Corner post of a steel transport rack that holds 2800 kg of goods and stands on four feet. Heights are from the floor.

- A bought pressed foot, 42 mm high, goes under the post; it suits 50 mm square tube.
- Lower rails join at 560 to 610, upper rails at 810 to 860.
- The long lower rail bends under load and turns its joint with up to 2.9 kN m. The feet may slide, so the floor gives no help.
- Each post carries 7.4 kN downward.
- Racks stack: the foot of the next one has a cup 38 mm deep that fits over a 50 mm square post.
- A 3 mm plate closes the top, which ends at 900.
- Indoors; 240 a year.

The weight hardly matters: 7.4 kN gives about 8 MPa. What sizes the post is the moment from the long rail. If the feet slide, the piece between lower and upper rail takes all of it. A 50 x 50 x 6 mm tube has a section modulus of 11.8 cm³, so it sees 2.9 kN m / 11.8 cm³ = 246 MPa. That calls for S355; in S235 it would yield. A 4 mm wall would go to about 300 MPa, which leaves too little.

The outside stays at 50 mm because foot and cup fit that size. The length is 900 less foot and top plate: 855 mm. It ends 40 mm above the upper rail with its plate, so the next rack's cup goes down its full 38 mm without touching the rail. The tube is sawn square, with no holes or notches, and the rails butt against its flat faces.

The part in CadQuery (millimetres):

```python
"""Rack leg."""

import cadquery as cq

RACK = (1300, 2300, 900)
LEG = (50, 50, 6)
LEG_CAP = 3
FOOT_H = 42


def box_section(size, length):
    """Rectangular hollow section along z, about its middle."""
    w, h, wall = size
    outer = cq.Workplane("XY").box(w, h, length).edges("|Z").fillet(2 * wall)
    inner = (
        cq.Workplane("XY")
        .box(w - 2 * wall, h - 2 * wall, length)
        .edges("|Z")
        .fillet(wall)
    )
    return outer.cut(inner)


size = LEG
length = RACK[2] - FOOT_H - LEG_CAP

result = box_section(size, length)
```
